Motor pods sit on the ends of a spraying drone's tubular arms. The pod's base has a half-round trough under the tube; this part closes over the top and clamps it. 1,800 a year.

Datum: the rotor's axis and the tube's axis, x outward, so the tube lies at negative x.
- Tube: 40 mm across, with a 3.1 mm hole in its top at x = -72 that is to keep the rotor upright.
- Pod base: trough from x = -90 to -50, where the pod's body begins. M4 threads at x = -82 and -70, y = ±26.5. Its top faces lie 0.5 mm under the tube's axis.
- Thrust: 150 N upward at x = 0.
- Propeller blades pass overhead: stay under 35 mm above the tube's axis.
- Rain, spray and sun.

Thrust at the rotor tips the pod, so its inner end is pressed down and this cap bears on the tube there. Taking the reactions at x = -57 and -83, the cap holds 150 x 57 / 26 = 330 N. That is light for four M4 screws, two of which stand at the loaded end.

The shape is the same all along, so it is sawn from a 6063-T6 extrusion and drilled. An arch of 23 mm radius over the 40 mm tube gives a 3 mm wall. The ears are 5 mm thick and 63 mm across. They start 0.5 mm above the axis, so 1 mm stays open between cap and base and the screws pull on the tube.

The cap is 39.5 mm long, which leaves 0.5 mm to the pod's body. An M3 thread at x = -72 takes a short screw that enters the tube's hole and keys it. Two 9 mm holes go through the crown beside it.

The part in build123d (millimetres):

```python
"""Pod cap."""

from build123d import *

TUBE_D = 40
CLEAR = {3: 3.4, 4: 4.5, 5: 5.5, 6: 6.4}  # clearance holes
CLAMP_H = 23
CLAMP_GAP = 1
POD_MOUTH, POD_NECK = -90, -50
EAR_W = 63
CAP_EAR_T = 5
POD_SCREWS = [(x, y) for x in (-82, -70) for y in (-26.5, 26.5)]
POD_PIN_X, POD_WINDOW_D, POD_WINDOW_X = -72, 9, (-82, -62)


def bores(places, diameter, depth):
    """Cutters for holes that go down from each place."""
    return [(p if isinstance(p, Location) else Pos(p)) * Solid.make_cylinder(diameter / 2, depth, Plane.XY.offset(-depth)) for p in places]


def pod_cap_section():
    with BuildSketch() as section:
        Circle(CLAMP_H)
        Rectangle(EAR_W, 2 * CAP_EAR_T + CLAMP_GAP)
        Circle(TUBE_D / 2, mode=Mode.SUBTRACT)
        with Locations((0, CLAMP_GAP / 2)):
            Rectangle(80, 40, align=(Align.CENTER, Align.MAX), mode=Mode.SUBTRACT)
        fillet(section.vertices(), 0.6)
    return section.sketch


POD_CAP_L = POD_NECK - POD_MOUTH - 0.5

with BuildPart() as cap:
    with BuildSketch(Plane.YZ.offset(POD_MOUTH)):
        add(pod_cap_section())
    extrude(amount=POD_CAP_L)
    add(bores([(x, y, 8) for x, y in POD_SCREWS], CLEAR[4], 8), mode=Mode.SUBTRACT)
    add(bores([(POD_PIN_X, 0, CLAMP_H)], 3, 5), mode=Mode.SUBTRACT)
    add(bores([(x, 0, CLAMP_H) for x in POD_WINDOW_X], POD_WINDOW_D, 5), mode=Mode.SUBTRACT)

result = cap.part
```
